- Driven wheel of a 4:1 stage in a micro servo, fixed on a steel pinion that carries the torque onward.
- Datum: the wheel's seat height on its own axis, up positive.
- Its pinion offers a toothed spigot, 2.55 mm across and 1.0 mm long, from 0 up.
- The driving pinion has 8 teeth, module 0.3, 20°, shift +0.45, tip 3.2 mm. It stands 6.0 mm away, with teeth from −1.15 to +1.25 mm.
- Fixed plastic lies 0.2 mm below the datum, and another wheel overlaps from 1.3 mm above it.
- The chamber round the axis is 10.3 mm across.
- At stall it takes 36 N·mm; it runs at about 730 rpm in grease.
- Quantity: 20,000 a year.

Only 1.5 mm of height is free between the plastic below and the wheel above, so this is a flat disc 1.0 mm thick, as long as its spigot.

Four times 8 gives 32 teeth, whose standard centres with the pinion are 6.0 mm. The pinion's shift of +0.45 is therefore answered by −0.45 here. Tips of 9.9 mm leave 0.2 mm to the chamber wall.

The force at the teeth is 36 / 4.8 = 7.5 N, light enough for brass, which turns and hobs quickly. The 2.5 mm bore is 0.05 mm smaller than the spigot. The brass yields to the spigot's hard teeth, so the press needs no key. A 0.1 mm countersink on the upper face breaks the edge of the bore.

The model, in CadQuery:

```python
"""Second wheel."""

from math import acos, cos, pi, radians, sin, tan
import cadquery as cq

MODULE = 0.3
PRESSURE_ANGLE = 20
BACKLASH = 0.01  # taken off the teeth of each gear
MIDDLE_WHEEL = (32, -0.45, 9.9)  # teeth, shift, tip
BREAK = 0.1


def toothed(teeth, shift, tip_d, backlash=BACKLASH):
    """The outline of an involute gear with a tooth on +X."""
    angle = radians(PRESSURE_ANGLE)
    pitch = MODULE * teeth / 2
    base, root, tip = pitch * cos(angle), pitch + MODULE * (shift - 1.25), tip_d / 2
    thick = MODULE * (pi / 2 + 2 * shift * tan(angle)) - backlash

    def half(r):
        roll = acos(min(base / r, 1))
        return thick / (2 * pitch) + tan(angle) - angle - tan(roll) + roll

    def spot(r, turn):
        return r * cos(turn), r * sin(turn)

    foot = max(base, root)
    radii = [foot + (tip - foot) * share for share in (0, 0.15, 0.4, 0.7, 1)]
    step = 2 * pi / teeth
    outline = cq.Workplane("XY").moveTo(*spot(root, -half(foot)))
    for k in range(teeth):
        mid = k * step
        if root < foot:
            outline = outline.lineTo(*spot(foot, mid - half(foot)))
        outline = (
            outline.spline([spot(r, mid - half(r)) for r in radii[1:]], includeCurrent=True)
            .threePointArc(spot(tip, mid), spot(tip, mid + half(tip)))
            .spline([spot(r, mid + half(r)) for r in radii[-2::-1]], includeCurrent=True)
        )
        if root < foot:
            outline = outline.lineTo(*spot(root, mid + half(foot)))
        outline = outline.threePointArc(
            spot(root, mid + step / 2), spot(root, mid + step - half(foot))
        )
    return outline.close()


face = 1.0
bore = 2.5

result = (
    toothed(*MIDDLE_WHEEL)
    .extrude(face)
    .faces(">Z")
    .workplane(origin=(0, 0, 0))
    .cskHole(bore, bore + 2 * BREAK, 90)
)
```
